Four of these carry and centre a flat stainless ring that works the lid lock of an autoclave.

- The ring is 418 mm across and 5 mm thick, weighs 1.5 kg and turns 24° back and forth under a fixed plate.
- The plate is 6 mm thick and has an M6 thread for each bush, 217.2 mm from the ring's centre. Screws can only come from below.
- The ring's underside must sit 6 mm below the plate, and the ring must stay free however hard the screw is tightened.
- Sideways play at each bush: about 0.2 mm.
- Only the outer 4.6 mm of the ring is free of slots and may be borne on.
- Beside and below the ring, other parts come within 18.1 mm of the bush's axis.
- If a lock pin jams, the user's push can press the ring sideways on one bush with about 420 N.
- Damp, above 100 °C, no regular greasing.
- 6,000 a year.

The bush has to hold the ring up and keep it central, yet never clamp it. A stepped sleeve does all three, if its hole fits the screw closely. Its 16 mm body stands beside the ring's edge with 0.2 mm of play, and its 25 mm flange reaches 4.3 mm under the ring, just short of the slots.

The body is 6 mm high above the flange, against a 5 mm ring. The screw pulls the bush hard against the plate, and the ring keeps 1 mm of play however tight the screw is. With the 4 mm flange the bush is 10 mm long, so an M6 × 16 screw fills the plate's 6 mm of thread and goes no further. The hole is 6.2 mm and leaves a 4.9 mm wall. The ring's edge and the body are both convex and touch on a line 5 mm long, so 420 N presses there with a peak of about 500 MPa, on a strip 0.2 mm wide. That is about where half-hard C360, with a yield strength near 310 MPa, starts to give in such a contact. A hard jam may leave a faint flat on the body, less than 0.01 mm deep, and the ring still turns.

The usual 6.6 mm hole for an M6 screw is too wide to keep the ring central. It lets the bush sit 0.3 mm to any side, so the play of 0.2 mm can grow to 0.5 mm, and four bushes that sit inward pinch the ring by 0.1 mm. With 6.2 mm the bush sits 0.1 mm to any side of a full 6 mm thread, and the play stays between 0.1 and 0.3 mm. An M6 thread may measure only 5.8 mm, which adds 0.1 mm to that shift: at worst the play runs from 0 to 0.4 mm, and the ring just touches all four bushes. A 0.4 mm chamfer at the flange's end clears the fillet under the screw's head.

I turn it from C360 brass bar. Brass slides on stainless steel without seizing, also when dry, and doesn't rust in the damp. It cuts fast, and with the flange foremost the whole shape, chamfer included, is finished from one end before parting off, which suits 6,000 a year.

The model, in CadQuery:

```python
"""Ring bush, the way up it is fitted; z = 0 is the flange's underside, 10 mm below the plate.

PLATE_Z (the plate's top) and RING_Z (the ring's underside) are heights in the autoclave.
"""

import cadquery as cq

BUSH_HOLE = 6.2  # close round the M6 screw, which centres the bush
HOLE_CHAMFER = 0.4  # clears the fillet under the screw's head
PLATE_Z, PLATE_T = 910, 6
RING_Z = 898
BUSH_D = 16
BUSH_FLANGE_D = 25
BUSH_FLANGE_T = 4

top = PLATE_Z - PLATE_T - RING_Z + BUSH_FLANGE_T
bush = (
    cq.Workplane("XY")
    .circle(BUSH_FLANGE_D / 2)
    .extrude(BUSH_FLANGE_T)
    .faces(">Z")
    .workplane()
    .circle(BUSH_D / 2)
    .extrude(top - BUSH_FLANGE_T)
    .faces("<Z")
    .workplane()
    .cskHole(BUSH_HOLE, BUSH_HOLE + 2 * HOLE_CHAMFER, 90)
)

result = bush
```
